In a robot's elbow the forearm hangs from a hollow hub, and this nut holds the hub up in its bearing; 120 a year. The hub's thread is M25 x 0.75 and begins at the top of the bearing's inner ring, which is 32.8 mm across; the outer ring beside it must stay free. A belt pulley stands on the nut, 4 mm above the ring, with a recess 33 mm across. The hanging load is 17 N with a tilting moment of about 3.4 N m, the joint swings back and forth all day, and the nut has to be tightened from above before the pulley goes on.

The load is small: 3.4 N m across a 29 mm wide seat is about 120 N, plus 17 N of weight. What matters is that the nut sits square, because it clamps a precision bearing and carries a pulley. I turn it from 303 stainless and cut bearing face, bore and thread in one chucking, so the face is true to the thread.

The outside is 32 mm. That covers nearly all of the inner ring, stays off the outer one and drops into the pulley's recess with 0.5 mm all round. The 4 mm height brings the pulley to its level and holds about five turns of the fine thread.

A hexagon within 32 mm would leave only 1.4 mm of wall at its flats, so a slot 4 mm wide and 1.5 mm deep crosses the top for a face spanner. It leaves most of the top face for the pulley. Threadlocker keeps the nut from working loose as the joint reverses.

CAD program (FreeCAD, mm):

```python
"""Elbow nut."""

import FreeCAD as App
import Part
from FreeCAD import Vector

LEAD_IN = 0.4
ELBOW_RING = (25, 41, 8)
ELBOW_NUT_D = 32
NUT_T = 4
NUT_SLOT = (4, 1.5)


def turned(profile):
    """Revolves (diameter, z) corners about z."""
    points = [Vector(d / 2, 0, z) for d, z in profile]
    section = Part.Face(Part.makePolygon([*points, points[0]]))
    return section.revolve(Vector(0, 0, 0), Vector(0, 0, 1), 360)


def stepped(steps, lead_in=LEAD_IN):
    """Corners of a shaft from (diameter, from z, to z) steps, with a lead-in at both ends."""
    corners = [p for d, a, b in steps for p in ((d, a), (d, b))]
    (d0, z0), (d1, z1) = corners[0], corners[-1]
    return [(d0 - 2 * lead_in, z0), (d0, z0 + lead_in), *corners[1:-1], (d1, z1 - lead_in), (d1 - 2 * lead_in, z1)]


def nut_outside(diameter):
    return stepped([(diameter, 0, NUT_T)], 0.3)


def slotted_nut(size, diameter):
    """A fine thread, and a slot across its top for a face spanner; it goes on with threadlocker."""
    nut = turned([*nut_outside(diameter), (size, NUT_T), (size, 0)])
    width, depth = NUT_SLOT
    length = diameter + 2
    slot = Part.makeBox(length, width, depth + 1, Vector(-length / 2, -width / 2, NUT_T - depth))
    return nut.cut(slot)


def make_elbow_nut():
    return slotted_nut(ELBOW_RING[0], ELBOW_NUT_D)


result = make_elbow_nut()
Part.show(result)
```
